The owner lifts a full filter basket out of a pool robot by a handle that folds away under the lid. Coordinates, as folded: x from the midplane, y forward, z up from the floor.

- Pivots: two ears on the basket, outer faces at x = ±108.1, holes of 3.3 at y = 15, z = 247, for pins 3 x 8.
- Basket rim below: top at z = 228.5, out to x = ±114, as far forward as y = 72.
- Collar round the basket: inner faces at x = ±115.9, ±106.9 ahead of y = 82; front inner face at y = 106.9; top at z = 246.
- An inlet flap between y = 75 and 106 lifts to z = 241 and must stay free.
- Shut lid above: underside at z = 259.8 over x = ±98, y = 92, and nowhere below z = 256 over the bar.
- Load: 40 N, lifted by one hand in the middle.
- It must stand up for lifting, and lie still when folded.
- Pool water and wet hands.
- 30,000 a year.

Folded, the handle has to lie over the flap without touching it, so its underside is at z = 242.5. It is a bail: two arms 4 mm thick outside the ears, and a bar 16 mm wide that lies 77 mm ahead of the pivots. The arms step inward ahead of y = 69 to stay inside the collar.

With 40 N in the middle of a 207 mm span, the bar's moment is 40 x 207/4 = 2,070 N mm. I core it from below into a channel with walls of 2.5 mm. Bent across its 16 mm width, it sees about 7 MPa. PP with 30% glass keeps it stiff and stands the water.

The pins are pressed into 2.95 mm holes in the arms and turn in the ears. A foot under each arm rests on the basket's rim and holds the folded bar up. The handle weighs about 24 g, and under water barely 3 g, so the stream or a tilt could lift a loose bar some 5 mm, up to the lid. Two round posts 3 mm thick keep it down: they rise from the bar's top at x = ±98, y = 92, clear of the hand, to z = 258.5. That is about 1 mm short of the lid, and the bar can rise no further.

The upper and lower edges are rounded to 1 mm, inside and out. The fingers pull with 40 N on the bar's rear face, at y = 84, and its two long edges would cut into them if they were sharp.

CAD program (CadQuery, mm):

```python
"""Filter handle. A bail that folds forward over the flap, where two feet hold it up and two posts under the lid keep it down."""

import math
import cadquery as cq

SIDES = (-1, 1)  # left, right
DRAFT = 0.7  # degrees, on hidden moulded walls
FAR = 230  # beyond every outer face
LATCH_PIN = (3, 8)
DECK_Z = 222
RIM_SEAT = DECK_Z + 2.5
BASKET_WALL = 2
RIM_TOP = RIM_SEAT + 2 * BASKET_WALL
BAIL_Y = 15
BAIL_Z = 247
BAIL_X = 112.5
BAIL_ARM = 4
BAIL_H = 9
HANDLE_Y = 92
HANDLE_W = 16
STOP_D = 3  # the posts that keep the folded bar down
STOP_X = 98
STOP_TOP = 258.5  # about 1 mm below the shut lid


def shape(points, z):
    """A closed outline at a height; a third number rounds that corner."""
    flat = [cq.Vector(p[0], p[1], 0) for p in points]
    path = cq.Workplane("XY", origin=(0, 0, z))
    for k, p in enumerate(points):
        here, radius = flat[k], p[2] if len(p) > 2 else 0
        start = here
        if radius:
            back = (flat[k - 1] - here).normalized()
            on = (flat[(k + 1) % len(flat)] - here).normalized()
            half = math.acos(back.dot(on)) / 2
            start = here + back * (radius / math.tan(half))
            middle = here + (back + on).normalized() * (radius / math.sin(half) - radius)
            end = here + on * (radius / math.tan(half))
        path = path.lineTo(start.x, start.y) if k else path.moveTo(start.x, start.y)
        if radius:
            path = path.threePointArc((middle.x, middle.y), (end.x, end.y))
    return path.close().val()


def inset(points, by):
    """The counterclockwise outline moved inward, or outward if by is negative."""
    flat = [cq.Vector(p[0], p[1], 0) for p in points]
    moved = []
    for k, p in enumerate(points):
        come = (flat[k] - flat[k - 1]).normalized()
        go = (flat[(k + 1) % len(flat)] - flat[k]).normalized()
        q = flat[k] + cq.Vector(0, 0, 1).cross(come + go) * (by / (1 + come.dot(go)))
        rest = [radius - by * math.copysign(1, come.cross(go).z) for radius in p[2:]]
        moved.append((q.x, q.y, *rest))
    return moved


def both(half):
    """A symmetric outline from its right half."""
    return [*half, *((-p[0], *p[1:]) for p in reversed(half))]


def oblong(wide, high, at=(0, 0)):
    return [(at[0] + a * wide / 2, at[1] + b * high / 2) for a, b in ((1, -1), (1, 1), (-1, 1), (-1, -1))]


def drafted(points, start, end, angle=DRAFT):
    """A solid that narrows from start to end; a negative angle widens it."""
    tip = inset(points, abs(end - start) * math.tan(math.radians(angle)))
    return cq.Workplane(obj=cq.Solid.makeLoft([shape(points, start), shape(tip, end)], True))


low, inner, front, back = BAIL_Z - BAIL_H / 2, BAIL_X - BAIL_ARM, HANDLE_Y + HANDLE_W / 2, HANDLE_Y - HANDLE_W / 2
outside = both([(BAIL_X, BAIL_Y - BAIL_H / 2), (BAIL_X, 69, 6), (BAIL_X - 9, 79, 6), (BAIL_X - 9, front, 6)])
inside = both([(inner, 0), (inner, 67.5, 4), (inner - 15, back, 8)])
handle = (
    drafted(outside, low, low + BAIL_H)
    .cut(drafted(inside, low, low + BAIL_H, -DRAFT))
    .faces("<Z or >Z")
    .edges()
    .fillet(1)  # inside too, where the fingers pull
)
channel = both([(inner - 14, back + 2.5, 4), (BAIL_X - 11.5, back - 4.5, 1), (BAIL_X - 11.5, front - 2.5, 3)])
handle = handle.cut(drafted(channel, low, low + BAIL_H - 2.5))

stop_start = low + BAIL_H - 1
stop_h = STOP_TOP - stop_start
stop_tip = STOP_D / 2 - stop_h * math.tan(math.radians(DRAFT))
for s in SIDES:
    foot = oblong(BAIL_ARM - 1, 8, at=(s * (BAIL_X - BAIL_ARM / 2), 58))
    handle = handle.union(drafted(foot, low + 1, RIM_TOP))  # starts above the arm's rounded edges
    post = cq.Solid.makeCone(STOP_D / 2, stop_tip, stop_h, cq.Vector(s * STOP_X, HANDLE_Y, stop_start))
    handle = handle.union(cq.Workplane(obj=post))

bail_holes = (
    cq.Workplane("YZ", origin=(0, BAIL_Y, BAIL_Z))
    .circle((LATCH_PIN[0] - 0.05) / 2)
    .extrude(FAR, both=True)
)
handle = handle.cut(bail_holes)

result = handle
```
